A model servo needs a lid under its electronics. Heights z are from the servo's base, in mm.

- It closes the case at z 4.4. The case is 40.7 x 20 outside and 38.5 x 17.8 inside, with a screw post in each corner.
- Four screws, 2 mm with heads 3.5 across and 1.4 high, enter from below on 36.4 x 15.8. No head may stand out of the base.
- A circuit board, 35 x 17, lies with its underside at z 5.2 and must not drop. Its components face down, and motor tags reach z 3.9.
- The lead leaves through the middle of one short end in a rubber boot, centred at z 2.9. The boot's neck is 5.4 wide and 3.3 high, and closing the case must squeeze it to 3.0. Its inner flange is 7.4 wide. Its outer collar, 7.0 wide and 3.8 high, lies against the outside of the case.
- Grit must not enter at the joint.
- Quantity: 200,000 a year.

This is a shallow tray, moulded in PA6-GF30 and parted at its widest edge, with 2 degrees of draft and a 1.1 mm floor that leaves the components their height.

Lips do two jobs. They fit inside the case's walls with 0.05 mm of play, which locates the cover and makes a crooked path for grit along most of the joint. They also rise to z 5.05, just 0.15 mm under the board's long edges, so the board can't drop and isn't bent by closing.

Corner notches 1.5 mm deep take the 1.4 mm screw heads. The posts are wider above them, so that each notch keeps a wall round it.

The boot's notch is 5.4 mm wide and runs from the joint down to z 1.4. That leaves the neck 3.0 mm of height, and the screws supply the squeeze. A bevel at the notch's mouth leads the rubber in, and the lips stop short of the flange.

The model, in CadQuery:

```python
"""Bottom cover."""

import math
import cadquery as cq

CASE_L, CASE_W, CORNER_R = 40.7, 20.0, 1.2
LOWER_SEAM = 4.4
SEAM_BREAK = 0.15
BASE_EDGE_R = 1.0
DRAFT, MIDDLE_DRAFT, BOTTOM_DRAFT, SHUT_DRAFT = 1.0, 0.6, 2.0, 3.0
SCREW_X, SCREW_Y, NOTCH_R, NOTCH_H = 36.4, 15.8, 1.9, 1.5
LEAD_Z = 2.9
BOOT_NOTCH = (5.4, 2 * (LOWER_SEAM - LEAD_Z), 0.5)
BOOT_SQUEEZE = 0.3
BOOT_FLANGE = (7.4, BOOT_NOTCH[1] + BOOT_SQUEEZE, 0.5)
FLOAT = 0.15
LEAD_IN = 0.3
WALL, RIB_T, POST_R, ROOM_R, ROOT_R = 1.1, 0.9, 2.15, 0.35, 0.3
LIP_T, LIP_H, LIP_PLAY, LIP_GAP = 1.1, 0.8, 0.05, 5.2
SCREW_HOLE = 2.1
BOARD_Z = LOWER_SEAM + LIP_H


def slope(angle):
    return math.tan(math.radians(angle))


def inset_at(z):
    """How far the case's outer wall has drawn in from the lower seam at height z."""
    return (LOWER_SEAM - z) * slope(BOTTOM_DRAFT)


def corner_fields(r, height):
    """Four corner fields that reach r past the case screws."""
    return (
        cq.Workplane("XY")
        .rarray(SCREW_X + 2 * r, SCREW_Y + 2 * r, 2, 2)
        .rect(4 * r, 4 * r)
        .extrude(height)
        .edges("|Z")
        .fillet(r)
    )


def room_plan(z, post_r=POST_R):
    """The inside of the walls at height z, between the four screw posts."""
    inset = WALL + inset_at(z)
    x, y = CASE_L / 2 - inset, CASE_W / 2 - inset
    px, py = SCREW_X / 2 - post_r, SCREW_Y / 2 - post_r
    points = [
        (x, -py), (x, py), (px, py), (px, y), (-px, y), (-px, py),
        (-x, py), (-x, -py), (-px, -py), (-px, -y), (px, -y), (px, -py),
    ]
    outline = cq.Wire.makePolygon([cq.Vector(a, b, z) for a, b in points], close=True)
    plan = cq.Face.makeFromWires(outline)

    def is_at_wall(v):
        return min(CASE_L / 2 - abs(v.X), CASE_W / 2 - abs(v.Y)) < inset + 0.01

    plan = plan.fillet2D(post_r, [v for v in plan.Vertices() if not is_at_wall(v)])
    plan = plan.fillet2D(ROOM_R, [v for v in plan.Vertices() if is_at_wall(v)])
    return plan.outerWire()


def make_lips(z, height, draft, play, gap, grow=0.0):
    """The lips that locate a seam, play inside the walls, between the posts; gap is the width kept free for the boot.

    They stand on height z, where they are grow larger all round.
    """
    outer_x, outer_y = CASE_L / 2 - WALL - play, CASE_W / 2 - WALL - play
    inner_x, inner_y = CASE_L / 2 - WALL - LIP_T, CASE_W / 2 - WALL - LIP_T
    end_x, end_y = (SCREW_X - LIP_GAP) / 2, (SCREW_Y - LIP_GAP) / 2
    bars = [
        (-end_x, inner_y, end_x, outer_y),
        (-end_x, -outer_y, end_x, -inner_y),
        (inner_x, -end_y, outer_x, end_y),
        (-outer_x, gap / 2, -inner_x, end_y),
        (-outer_x, -end_y, -inner_x, -gap / 2),
    ]
    plan = cq.Workplane("XY", origin=(0, 0, z))
    for x0, y0, x1, y1 in bars:
        plan = plan.moveTo((x0 + x1) / 2, (y0 + y1) / 2).rect(x1 - x0 + 2 * grow, y1 - y0 + 2 * grow)
    return plan.extrude(height, taper=draft)


def make_bottom_cover():
    case_plan = cq.Sketch().rect(CASE_L, CASE_W).vertices().fillet(CORNER_R).reset()
    cover = (
        cq.Workplane("XY", origin=(0, 0, LOWER_SEAM))
        .placeSketch(case_plan)
        .extrude(-LOWER_SEAM, taper=BOTTOM_DRAFT)
    )
    cover = cover.faces(">Z").edges().chamfer(SEAM_BREAK)
    cover = cover.faces("<Z").edges().fillet(BASE_EDGE_R)
    cover = cover.cut(corner_fields(NOTCH_R, NOTCH_H))

    # hollow, with wider posts over the notches; screw holes; lips, which also keep the board up
    depth = LOWER_SEAM - WALL
    floor = room_plan(WALL, POST_R + depth * slope(BOTTOM_DRAFT))
    room = cq.Workplane(obj=cq.Solid.makeLoft([floor, room_plan(LOWER_SEAM)], True))
    room = room.faces("<Z").edges().fillet(ROOT_R)
    room = room.cut(corner_fields(NOTCH_R + RIB_T, NOTCH_H + RIB_T))
    cover = cover.cut(room)

    beside_boot = BOOT_FLANGE[0] + 2 * LEAD_IN
    cover = cover.union(make_lips(WALL, depth, DRAFT, -WALL / 4, beside_boot, grow=depth * slope(DRAFT)))
    cover = cover.union(
        make_lips(LOWER_SEAM, BOARD_Z - FLOAT - LOWER_SEAM, SHUT_DRAFT, LIP_PLAY, beside_boot)
    )
    screw_holes = (
        cq.Workplane("XY", origin=(0, 0, LOWER_SEAM))
        .rarray(SCREW_X, SCREW_Y, 2, 2)
        .circle((SCREW_HOLE + 0.1) / 2)
        .extrude(-LOWER_SEAM, taper=MIDDLE_DRAFT)
    )
    cover = cover.cut(screw_holes)

    # notch for the boot's neck, with a lead-in that the collar hides
    end = cq.Workplane("YZ", origin=(-CASE_L / 2, 0, LOWER_SEAM))
    neck = (
        end.rect(BOOT_NOTCH[0], 2 * BOOT_NOTCH[1])
        .extrude(2 * WALL)
        .edges("|X")
        .fillet(BOOT_NOTCH[2])
    )
    half = BOOT_NOTCH[0] / 2
    lead_in = (
        cq.Workplane("YZ", origin=(-CASE_L / 2, 0, LOWER_SEAM))
        .polyline([
            (-half, -LEAD_IN),
            (half, -LEAD_IN),
            (half + 2 * LEAD_IN, LEAD_IN),
            (-half - 2 * LEAD_IN, LEAD_IN),
        ])
        .close()
        .extrude(2 * WALL)
    )
    return cover.cut(neck).cut(lead_in)


result = make_bottom_cover()
```
